Between a planetary gearbox and its servo motor, this part centres one on the other. Datum: the gearbox neck's end face, on the common axis, motor side positive.

The neck is 100 mm across, with a 70 mm bore and four M6 threads on an 82 mm circle, on the x and y axes. Its input collar, 54 mm across, turns between -2 and +12 mm and clamps the motor's shaft with an M6 screw. That screw is reached with a 5 mm key from -y, at x = 19, height +5, and the opening must be plugged afterwards. The collar's bore ends at -37 mm. The motor has a 130 mm square flange, a 110 mm pilot 5 mm high, holes for M8 on a 145 mm circle at the corners, and a shaft 57 mm long. It weighs 13 kg and gives 14 N m at peak. Dusty hall, 300 a year.

The shaft's length sets the thickness: at 21 mm the shaft ends at -36 mm, 1 mm above the collar's floor. I mill the flange from 6061-T6, 130 mm square like the motor, and anodise it black.

A 69.9 mm spigot, 3 mm high, centres it on the gearbox, and a 110 mm recess, 6 mm deep, takes the motor's pilot. The M6 heads are sunk in the recess's floor, below the pilot. The motor's M8 screws go into threads in the corners. A 60 mm bore clears the collar by 3 mm.

The key's way is an 8 mm hole from the edge, widened to 16 mm for a push-in plug. At height 5 that bore would break out of the lower face. So a lobe of 13 mm radius hangs 8 mm below the flange there. It begins 51 mm from the axis and clears the neck by 1 mm.

CAD program (OpenSCAD, mm):

```openscad
// Adapter flange.

$fn = 192;
eps = 0.01;

LEAD_IN = 0.8;  // chamfer at bores and spigots
PILOT_PLAY = 0.1;
CLEAR = 6.6;  // M6
COUNTERBORE = 11;
PILOT_D = 110;
NECK_BORE = 70;
NECK_PCD = 82;
ADAPTER_T = 21;
ADAPTER_SPIGOT = 3;
ADAPTER_BORE = 60;
ADAPTER_RECESS = 6;
ADAPTER_SINK = 6.5;
ACCESS_X = 19;
ACCESS_Z = 5;
ACCESS_D = 8;
LOBE_R = 13;
LOBE_L = 14;
LOBE_BLEND = 5;
STOPPER_D = 16;
STOPPER_DEPTH = 10;
MOTOR_W = 130;
MOTOR_R = 6;
MOTOR_PCD = 145;
MOTOR_BOLT = MOTOR_PCD / 2 * sin(45);

spigot = NECK_BORE - PILOT_PLAY;
floor_z = ADAPTER_T - ADAPTER_RECESS;

// A hole from the flange's -y side inward.
module plain_hole(d, depth) {
    rotate([-90, 0, 0])
        translate([0, 0, -eps])
            cylinder(d = d, h = depth + eps);
}

// A hole right through the flange.
module through_hole(d) {
    translate([0, 0, -ADAPTER_SPIGOT - 1])
        cylinder(d = d, h = ADAPTER_T + ADAPTER_SPIGOT + 2);
}

// The swelling under the adapter that takes the plug, blended into the flange.
module lobe_section() {
    offset(r = -LOBE_BLEND) offset(delta = LOBE_BLEND) {
        translate([ACCESS_X, ACCESS_Z])
            circle(LOBE_R);
        translate([ACCESS_X - 2 * LOBE_R, 0])
            square([4 * LOBE_R, ADAPTER_T]);
    }
}

module body() {
    linear_extrude(ADAPTER_T)
        offset(r = MOTOR_R)
            square(MOTOR_W - 2 * MOTOR_R, center = true);

    rotate([90, 0, 0])
        translate([0, 0, MOTOR_W / 2 - LOBE_L])
            linear_extrude(LOBE_L)
                lobe_section();

    rotate_extrude()
        polygon([
            [0, eps],
            [spigot / 2, eps],
            [spigot / 2, -ADAPTER_SPIGOT + LEAD_IN],
            [spigot / 2 - LEAD_IN, -ADAPTER_SPIGOT],
            [0, -ADAPTER_SPIGOT]
        ]);
}

difference() {
    body();

    // pilot of a 130 mm servo flange
    rotate_extrude()
        polygon([
            [0, ADAPTER_T + eps],
            [PILOT_D / 2 + LEAD_IN + eps, ADAPTER_T + eps],
            [PILOT_D / 2, ADAPTER_T - LEAD_IN],
            [PILOT_D / 2, floor_z],
            [0, floor_z]
        ]);

    through_hole(ADAPTER_BORE);

    for (x = [-1, 1], y = [-1, 1])
        translate([x * MOTOR_BOLT, y * MOTOR_BOLT, 0])
            through_hole(8);

    for (angle = [0 : 90 : 270])
        rotate([0, 0, angle])
            translate([NECK_PCD / 2, 0, 0]) {
                through_hole(CLEAR);
                translate([0, 0, floor_z - ADAPTER_SINK])
                    cylinder(d = COUNTERBORE, h = ADAPTER_SINK + eps);
            }

    // the key's way to the input clamp
    translate([ACCESS_X, -MOTOR_W / 2, ACCESS_Z]) {
        plain_hole(STOPPER_D, STOPPER_DEPTH);
        plain_hole(ACCESS_D, MOTOR_W / 2);
    }
}
```
